- Sits behind the camera in a drone's stabilised camera ball and presses it forward on its seat, so that it cannot rattle. About 20 N is wanted.
- The camera's back is 28 mm square. The pocket round it is 28.4 mm square, and its floor lies 2.7 mm behind the camera.
- Both housing halves are printed, so that gap varies by ±0.3 mm.
- Datum: middle of the camera's back. A block of sockets stands out 6 mm there, 16 mm wide and 10 mm high; its leads leave to one side, level with it. The pocket's floor is open behind the block, 22.4 mm wide and 12 mm high, and a notch 4 mm high takes the leads on to that side.
- The camera comes out for repair, and the pad should stay behind.
- 100 a year.

A soft pad can take up the housing's errors where a hard spacer would either rattle or strain the camera. Closed-cell foam 4 mm thick is squeezed to 2.7 mm. Over the full spread of the gap, 2.4 to 3.0 mm, the squeeze stays between 40 and 25%, so there is always some force.

The outline is 27 mm square, which drops into the pocket with room to spread. A slot 12 mm high leaves 1 mm round the sockets and runs out through one side. The leads lie in it and are not pinched, and the pad becomes a C.

About 460 mm² of foam remains. A strip of it beside the sockets, 2.2 by 12 mm, lies over the floor's opening and hardly presses. That leaves about 430 mm², so 20 N means 0.046 MPa. The force is still to be measured on the chosen foam.

It is cut by laser from self-adhesive sheet with 1 mm corners, and stuck to the pocket's floor.

CAD program (build123d, mm):

```python
"""Camera pad. Self-adhesive; presses the camera forward on its seat. Its slot passes the camera's sockets and their leads.
z = 0 is the glued face on the pocket's floor, 2.7 mm behind the camera's back; z points to the camera, and the slot opens toward +x."""

from build123d import *

CAMERA_PORT = (16, 6, 10)
CAMERA_PAD = 27
CAMERA_PAD_T = 4
CAMERA_PORT_PLAY = 1


def outline(plane, corners):
    """A closed outline on a plane; a corner's third number rounds it."""
    turn = sum(a[0] * b[1] - a[1] * b[0] for a, b in zip(corners, [*corners[1:], corners[0]]))
    with BuildSketch(plane) as sketch:
        Polygon(*[c[:2] for c in corners][:: 1 if turn > 0 else -1], align=None)
        for c in corners:
            if len(c) > 2:
                fillet(sketch.vertices().sort_by_distance((c[0], c[1], 0))[0], c[2])
    return sketch.sketch


half, port = CAMERA_PAD / 2, CAMERA_PORT[2] / 2 + CAMERA_PORT_PLAY
with BuildPart() as part:
    arm = [(-CAMERA_PORT[0] / 2 - CAMERA_PORT_PLAY, port, 1), (half, port, 1), (half, half, 1), (-half, half, 1)]
    extrude(outline(Plane.XY, [*arm, *[(x, -y, r) for x, y, r in reversed(arm)]]), CAMERA_PAD_T)

result = part.part
```
